Needed: 1,600 small posts a year, four for each robot. Each stands on a flange inside the robot's base and holds one end of a cross rib. Heights are from the base's underside.

- Flange: top face at 8; one M5 screw comes up through it on the post's centre line.
- Rib: 12 mm thick, lies flat against one side of the post; two M5 screws at heights 28 and 46, on the centre line. Its top is at 55 there.
- Room: from the centre line, 8.5 mm to the base's wall on one side and 10.5 mm to a screw boss on the other.
- Load: 450 N down, acting at the rib's mid-thickness.
- Indoors, dry, out of sight.

The room allows at most 17 mm across, so I use 15 mm square bar, sawn 47 mm long to end level with the rib. No face needs milling.

The rib pulls down 13.5 mm off the post's axis, 7.5 of its own half width and 6 of the rib's. That makes 450 x 13.5 = 6.1 N m. At a cross hole, with 10 mm of width left, the stress is 6,075 / (10 x 15² / 6) = 16 MPa, plus 3 MPa of direct load. 6061-T6 carries that easily.

Both rib screws go into threads cut right through the post, which offers M5 up to three diameters of thread and needs no nuts in a place that is hard to reach. The thread from below is 10 mm deep, and its drill point ends short of the lower cross hole. All the work is drilling and tapping from two sides.

The model, in build123d:

```python
"""Rib post."""

import math
from functools import cache
from build123d import *

PITCH = {2.5: 0.45, 3: 0.5, 4: 0.7, 5: 0.8, 6: 1, 8: 1.25}  # ISO metric coarse
DRILL_POINT = 140
FLANGE_T = 8
RIB_SHOULDER = 55
POST = 15
POST_BOLT_ZS = (28, 46)
UP = (0, 0, 1)
DOWN = (0, 0, -1)
REAR = (0, 1, 0)
LEFT = (-1, 0, 0)
RIGHT = (1, 0, 0)
HANGING = (Align.CENTER, Align.CENTER, Align.MAX)


def facing(way, *points):
    """Places whose z looks out of the work, along way."""
    return [Location(Plane(point, x_dir=UP if way in (LEFT, RIGHT) else RIGHT, z_dir=way)) for point in points]


@cache
def drilled(d, depth, core, further):
    with BuildPart() as hole:
        Cylinder(d / 2, depth, align=HANGING)
        Cylinder(core / 2, depth + further, align=HANGING)
        with Locations((0, 0, -depth - further)):
            Cone(0, core / 2, core / 2 / math.tan(math.radians(DRILL_POINT / 2)), align=HANGING)
    return hole.part


def tapped(d, depth):
    """Blind threads, drilled two pitches deeper."""
    add(drilled(d, depth, d - PITCH[d], 2 * PITCH[d]), mode=Mode.SUBTRACT)


def bored(d, depth, lead_in=0):
    Cylinder(d / 2, depth, align=HANGING, mode=Mode.SUBTRACT)
    if lead_in:
        Cone(d / 2, d / 2 + lead_in, lead_in, align=HANGING, mode=Mode.SUBTRACT)


def block(xs, ys, zs, mode=Mode.ADD):
    with Locations((min(xs), min(ys), min(zs))):
        Box(*(abs(b - a) for a, b in (xs, ys, zs)), align=Align.MIN, mode=mode)


def about(size, middle=0):
    return middle - size / 2, middle + size / 2


@cache
def make_rib_post():
    with BuildPart() as post:
        block(about(POST), about(POST), (FLANGE_T, RIB_SHOULDER))
        with Locations(facing(REAR, *((0, POST / 2, z) for z in POST_BOLT_ZS))):
            bored(5, POST)
        with Locations(facing(DOWN, (0, 0, FLANGE_T))):
            tapped(5, 10)
    return post.part


result = make_rib_post()
```
